Two cameras measure positions by stereo, so the distance between them must stay put. This part carries both inside an aluminium housing.

- Datum: its middle, y along its length.
- Cameras: 29 mm square, lens axes at y = ±195, each held by two M3 screws from behind, on opposite corners of a 20 mm square.
- A circuit board stands in front on four M3 spacers at (±14, ±140).
- The housing has two ledges with M4 threads at (±24, ±110), open between x = ±18.
- The housing's power and network cable, 5 mm thick, runs from the board to behind the strip at (0, −230), near the lower end. The flat camera cables go straight to the board and stay in front.
- It slides in from the end with cameras and board fitted. Room: 75 mm wide, 496 mm long.
- 10 to 35 °C. 250 a year.

Heat is what moves the cameras apart. Stainless 430 grows by about 10 µm per metre and kelvin, less than half as much as aluminium. Over 390 mm and 25 K that is 0.1 mm, where aluminium would give 0.23.

The housing is aluminium and grows more, so the strip is held only at y = ±110, well inside the cameras. The 4.5 mm holes round the M4 screws leave room for the difference.

It is a flat strip, 60 × 495 × 4 mm, laser-cut in one go, so one cut sets the holes of both cameras. The M3 holes are 4 mm, which leaves play to align cameras and spacers.

Each end has an open slot, 12 mm wide and 30 mm deep. The cable needs only the lower one, but with two alike either end of the strip can be the lower. Each stops 8 mm short of the camera.

The model, in CadQuery:

```python
"""Camera spine."""

import cadquery as cq

CLEAR = {3: 3.4, 4: 4.5, 5: 5.5, 6: 6.6, 8: 9, 10: 11, 12: 13.5, 16: 17.5, 20: 22}


def corners(x, y):
    return [(x, y), (-x, y), (-x, -y), (x, -y)]


BASELINE = 390
SPINE = (60, 495, 4)
SPINE_SCREWS = corners(24, 110)
STANDOFFS = corners(14, 140)
CAMERA_SCREWS = [(10, 10), (-10, -10)]

LENSES = [(0, BASELINE / 2), (0, -BASELINE / 2)]

result = (
    cq.Workplane("XY")
    .box(*SPINE, centered=(True, True, False))
    .edges("|Z")
    .fillet(1)
    .faces(">Z")
    .workplane(origin=(0, 0, 0))
    .pushPoints([(0, SPINE[1] / 2), (0, -SPINE[1] / 2)])  # the cable's way
    .slot2D(60, 12, 90)
    .cutThruAll()
    .pushPoints([(u, y - v) for _, y in LENSES for u, v in CAMERA_SCREWS] + STANDOFFS)
    .hole(4)
    .pushPoints(SPINE_SCREWS)
    .hole(CLEAR[4])
)
```
